- A glowing ear for a toy robot's head; a blue LED inside the head shines at it.
- The head is a hollow ball, 34 mm outside radius and 32 mm inside, made in two halves that part on a plane through its centre.
- Datum: the ball's centre and the ear's axis, which lies in the parting plane.
- Hole for the ear: 22.9 mm across, half in each shell. In the parting line a slot 2.8 mm wide reaches 13.15 mm to both sides of the axis.
- The ear is laid in place before the halves close. It must not turn, and must stay in under a 67 N pull.
- 400,000 a year, with no further step to fix it.

Since the ear is laid between two shells that then close, the shells can hold it without screw or glue. A flange 1.2 mm thick follows the inside of the ball and reaches 13.2 mm from the axis, behind the edge of the hole. A 67 N pull shears it over roughly 74 mm², about 1 MPa.

Two keys, 2.6 mm wide, lie in the parting line's slot and stop the cap from turning. The cap itself is 22.6 mm across, with a domed face 1.5 mm thick at the middle, in clear polystyrene dyed blue.

Outside, two fins lie along the ball over the joint, 1.25 mm thick and 0.05 mm off its surface. They overhang the flange, which would trap them in a two-part mould. So the flange is cut away under each fin, 0.4 mm wider on each side, and the core reaches through the gap.

CAD program (FreeCAD, mm):

```python
"""Ear cap."""

import math

import FreeCAD as App
import Part
from FreeCAD import Vector

WALL = 2  # of the head
THIN = 1.5  # the ear's face at its middle
HEAD_R = 34
EAR_R = 11.3
EAR_OUT = 37.7
FIN_SPAN, FIN_W, FIN_T = 36, 4, 1.3  # degrees to each side, width, height of its outside above the ball
KEY_W, KEY_REACH = 2.6, 13  # the ear's key in the seam


def brick(x0, x1, y0, y1, z0, z1):
    return Part.makeBox(x1 - x0, y1 - y0, z1 - z0, Vector(x0, y0, z0))


def tube(inner, outer, length, base, axis):
    return Part.makeCylinder(outer, length, base, axis).cut(Part.makeCylinder(inner, length, base, axis))


def make_ear():
    """Built about the middle of the head, its axis along z and its fins along x."""
    inside = HEAD_R - WALL - 0.05
    rim = math.sqrt((inside - 1.2) ** 2 - (EAR_R - 1.3) ** 2)

    profile = [(0, EAR_OUT), (0, EAR_OUT - THIN), (7.3, EAR_OUT - 2.3), (7.8, 34.2), (9.2, 33.6), (EAR_R - 1.35, 32.4), (EAR_R - 1.25, rim), (EAR_R, rim - 0.5), (EAR_R - 0.05, 33.2), (10.2, 34.9), (8.9, 35.4), (8.3, EAR_OUT - 0.9)]
    points = [Vector(x, 0, z) for x, z in profile]
    # the domed face is level at its middle
    dome_r = (8.3 ** 2 + 0.9 ** 2) / (2 * 0.9)
    half = math.asin(8.3 / dome_r) / 2
    middle = Vector(dome_r * math.sin(half), 0, EAR_OUT - dome_r * (1 - math.cos(half)))
    dome = Part.Arc(points[-1], middle, points[0]).toShape()
    outline = Part.Wire(Part.makePolygon(points).Edges + [dome])
    ear = Part.Face(outline).revolve(Vector(0, 0, 0), Vector(0, 0, 1), 360)

    ring = tube(EAR_R - 0.5, EAR_R + 1.9, 20, Vector(0, 0, 20), Vector(0, 0, 1))
    lip = Part.makeSphere(inside).common(ring)
    lip = lip.cut(Part.makeSphere(inside - 1.2))
    lip = lip.cut(brick(-20, 20, -FIN_W / 2 - 0.4, FIN_W / 2 + 0.4, 0, 40))

    tip = (HEAD_R + FIN_T) * math.cos(math.radians(90 - FIN_SPAN))
    bow = tube(HEAD_R + 0.05, HEAD_R + FIN_T, 6, Vector(0, -3, 0), Vector(0, 1, 0))
    corners = [(EAR_R - 1, -FIN_W / 2), (tip, -1.4), (tip, 1.4), (EAR_R - 1, FIN_W / 2)]
    plan = Part.makePolygon([Vector(x, y, 20) for x, y in corners + corners[:1]])
    blade = Part.Face(plan).extrude(Vector(0, 0, 20))
    blade = blade.makeFillet(1.1, [e for e in blade.Edges if e.CenterOfMass.x > tip - 0.01 and e.Length > 10])
    fin = bow.common(blade)
    key = brick(EAR_R - 0.6, KEY_REACH, -KEY_W / 2, KEY_W / 2, 30, 40).common(Part.makeSphere(HEAD_R + 0.5))

    sides = [fin, key] + [s.mirror(Vector(0, 0, 0), Vector(1, 0, 0)) for s in (fin, key)]
    return ear.multiFuse([lip] + sides).removeSplitter()


result = make_ear()
Part.show(result)
```
